In a benchtop wafer polisher, two arms rock over the pad on upright posts. This part holds one post's bearings under the deck. Sizes in mm, heights from the deck's top face.
- Deck: 8 thick, 22 hole, flat underside 48 across, four M4 countersunk screws on a 26 square, 0.4 gasket.
- Post, fitted from below: 17.97 diameter above -16, with a 14.5 x 2 O-ring in a 14.8 groove at -4.
- Two 15 x 28 x 7 bearings with a 61 spacer between them, topmost face at -16.
- The drive's bracket closes the bottom at -91 and clamps the outer rings, by four M4 screws on a 26 square.
- Blocked arm: 476 N sideways at -117, 175 N the other way at +30.
- Water and pH 10 slurry on the deck must not reach the bearings.
- Round the post, the arm comes down to +20.
- 240 a year.

Two bearings have to stay in line, and the deck has to stay tight round a moving post. I turn the barrel from 6061-T6 aluminium, 46 mm across to fit the 48 mm flat. Both bearings sit in one 28 mm bore, 75 mm deep, so there are no two seats to align. Their centres are 68 mm apart. A blocked arm puts (476 × 97.5 + 175 × 49.5) / 68 = 810 N on the lower one.

A 21.9 mm collar centres the barrel in the deck and stands 4 mm above it, so water lying there does not run in. Its 18.1 mm bore squeezes the O-ring's 2 mm cord to 1.65 mm. The bore opens downward to 19.5 mm, because the ring is about 18.8 mm across and a sharp edge would cut it.

The M4 holes leave 2.4 mm to the bearing bore. Slurry attacks aluminium, so drops on the collar must be wiped off.

The model, in CadQuery:

```python
"""Post barrel. Heights here are over the bench; the deck's top face is at z = 271."""

import math
import cadquery as cq

DECK = 271
WALL = 8
POST_D = 18
POST_COLLAR_D, POST_COLLAR_H, DECK_SCREWS = 22, 4, (26, 26, 2, 2)
POST_BEARING = (15, 28, 7)
POST_SHOULDER = 255
SEAL_LEAD_IN = 19.5
BARREL_D = 46
BARREL_LOW = 180
BARREL_TAPPED = 10
BARREL_GASKET_FITTED = 0.4
BARREL_TOP = DECK - WALL - BARREL_GASKET_FITTED
PITCH = {3: 0.5, 4: 0.7, 5: 0.8, 6: 1, 8: 1.25, 10: 1.5}
CORE = {3: 2.5, 4: 3.3, 5: 4.2, 6: 5, 8: 6.8, 10: 8.5}


def sin(degrees):
    return math.sin(math.radians(degrees))


def cos(degrees):
    return math.cos(math.radians(degrees))


def section(*points):
    """Half section of a round piece: (radius, height)."""
    return cq.Workplane("XZ").polyline(points).close()


def tapped(d, depth):
    """A blind tapped hole, down from z = 0, drilled three pitches deeper."""
    floor = -depth - 3 * PITCH[d]
    return section(
        (0, 0), (d / 2, 0), (d / 2, -depth), (CORE[d] / 2, -depth), (CORE[d] / 2, floor), (0, floor - 0.3 * CORE[d])
    ).revolve(360, (0, 0, 0), (0, 1, 0))


r, collar, seat, bore = BARREL_D / 2, POST_COLLAR_D / 2 - 0.05, POST_BEARING[1] / 2, POST_D / 2 + 0.05
top, ceiling, mouth = DECK + POST_COLLAR_H, POST_SHOULDER + 1, SEAL_LEAD_IN / 2

# the post slides in from below with its bearings, and the bracket clamps their outer rings
barrel = section(
    (seat + 0.3, BARREL_LOW), (r, BARREL_LOW), (r, BARREL_TOP), (collar, BARREL_TOP),
    (collar, top - 0.5), (collar - 0.5, top), (bore + 0.4, top), (bore, top - 1),
    (bore, ceiling + (mouth - bore) * cos(30) / sin(30)), (mouth, ceiling), (seat - 2, ceiling),
    (seat - 2, POST_SHOULDER), (seat, POST_SHOULDER), (seat, BARREL_LOW + 0.5),
).revolve(360, (0, 0, 0), (0, 1, 0))

hole = tapped(4, BARREL_TAPPED).val()
screws = cq.Workplane("XY").rarray(*DECK_SCREWS).eachpoint(lambda loc: hole.moved(loc), True)
barrel = (
    barrel
    .cut(screws.translate((0, 0, BARREL_TOP)))
    .cut(screws.rotate((0, 0, 0), (1, 0, 0), 180).translate((0, 0, BARREL_LOW)))
)

result = barrel
```
